- A 1:1 belt drive links a robot's lift motor to its ball screw. The same pulley should serve both ends: 400 a year.
- Both shafts are 8 mm with a 3 mm key, 14 mm long, that starts 2 to 3 mm from the shaft's end. The motor's shaft points up and the screw's end points down.
- Axes 50 mm apart; belt HTD 5M, 10 mm wide, 200 mm long. Its middle runs 13.25 mm in from each shaft's end.
- Nothing may reach further than 20 mm in from the shaft's end.
- Peak torque 0.96 N m, up to 6,000 rpm, with frequent reversals.
- The motor's shaft has no shoulder, and neither shaft has an end thread. The fitter must get both pulleys to the same height without measuring, and the belt must not run off.

A 200 mm belt over 50 mm centres leaves 100 mm for the two half turns, so each pulley has 20 teeth. It is turned from 6061-T6, with milled teeth and a broached keyway.

Height comes from a 2 mm web across the hub's end: push the pulley on until the web meets the shaft's end, and the belt's plane is right on both shafts. An M4 set screw opposite the key then holds it. It goes in with medium thread lock, as the ball screw's pulley hangs on it alone: should that pulley slide off, the motor no longer holds the lift.

Each pulley has one 35 mm flange on its hub side. As the shafts point opposite ways, the two flanges guard both edges of the belt. The teeth are 11.5 mm long and end 19 mm in from the shaft's end.

A 20 mm recess, 5 deep, opens the toothed end so that a probe can reach the keyway. It leaves 14 mm of bore, still under the belt's middle, and about 21 MPa on the key at peak.

The part in CadQuery (millimetres):

```python
"""Lift pulley."""

import math
import cadquery as cq

KEY_SEAT = {3: 1.8, 4: 2.5, 5: 3, 6: 3.5}  # DIN 6885 depth in the shaft, by key width
LEAD_IN = 0.5
CHAMFER = 0.3
BELT_PITCH, BELT_T, PULLEY_FLANGE_T = 5, 1.14, 1.5
GROOVE_DEPTH, GROOVE_R, GROOVE_FLARE, TOOTH_TIP_R = 2.2, 1.65, 8, 0.48  # the HTD 5M groove: round root, flared flanks, rounded tips
teeth, face, flange, hub, hub_l, bore, web, recess, key = 20, 11.5, 35, 22, 8, 8, 2, 5, 3
WEB_HOLE = 6  # a pulley's web stops on its shaft's end
PULLEY_RECESS_D = 20

keyway_top = bore / 2 - KEY_SEAT[key] + key + 0.2
tip = (teeth * BELT_PITCH / math.pi - BELT_T) / 2
flange_top = face + PULLEY_FLANGE_T
top = flange_top + hub_l
set_screw_z = flange_top + (hub_l - web) / 2

# Teeth from z = 0, then one flange and the hub
pulley_profile = [
    (bore / 2, recess + CHAMFER),
    (bore / 2 + CHAMFER, recess),
    (PULLEY_RECESS_D / 2, recess),
    (PULLEY_RECESS_D / 2, CHAMFER),
    (PULLEY_RECESS_D / 2 + CHAMFER, 0),
    (tip - LEAD_IN, 0),
    (tip, LEAD_IN),
    (tip, face),
    (flange / 2, face),
    (flange / 2, flange_top - CHAMFER),
    (flange / 2 - CHAMFER, flange_top),
    (hub / 2, flange_top),
    (hub / 2, top - CHAMFER),
    (hub / 2 - CHAMFER, top),
    (WEB_HOLE / 2, top),
    (WEB_HOLE / 2, top - web),
    (bore / 2, top - web),
]
part = cq.Workplane("XZ").polyline(pulley_profile).close().revolve(360, (0, 0, 0), (0, 1, 0))

# The toothed outline, with a groove on the +x axis
flare = math.radians(GROOVE_FLARE)
root = tip - GROOVE_DEPTH + GROOVE_R
apex = root - GROOVE_R / math.sin(flare)
mouth = (tip + 1 - apex) * math.tan(flare)
flank_x, flank_y = root - GROOVE_R * math.sin(flare), GROOVE_R * math.cos(flare)
groove = (
    cq.Workplane("XY")
    .moveTo(tip + 1, -mouth)
    .lineTo(tip + 1, mouth)
    .lineTo(flank_x, flank_y)
    .threePointArc((root - GROOVE_R, 0), (flank_x, -flank_y))
    .close()
    .extrude(face)
    .val()
)
grooves = cq.Workplane("XY").polarArray(0, 0, 360, teeth).eachpoint(lambda loc: groove.moved(loc))
toothed = (
    cq.Workplane("XY")
    .circle(tip)
    .extrude(face)
    .cut(grooves)
    .edges("|Z")
    .filter(lambda e: math.hypot(e.Center().x, e.Center().y) > tip - 0.01)
    .fillet(TOOTH_TIP_R)
)
part = part.cut(cq.Workplane("XY").circle(flange / 2 + 1).extrude(face).cut(toothed))

# Keyway
part = part.cut(cq.Workplane("XY").box(keyway_top, key, top, centered=(False, True, False)))

# Set screw
part = part.cut(cq.Workplane("YZ").center(0, set_screw_z).circle(4 / 2).extrude(-(hub / 2 + 1)))

result = part
```
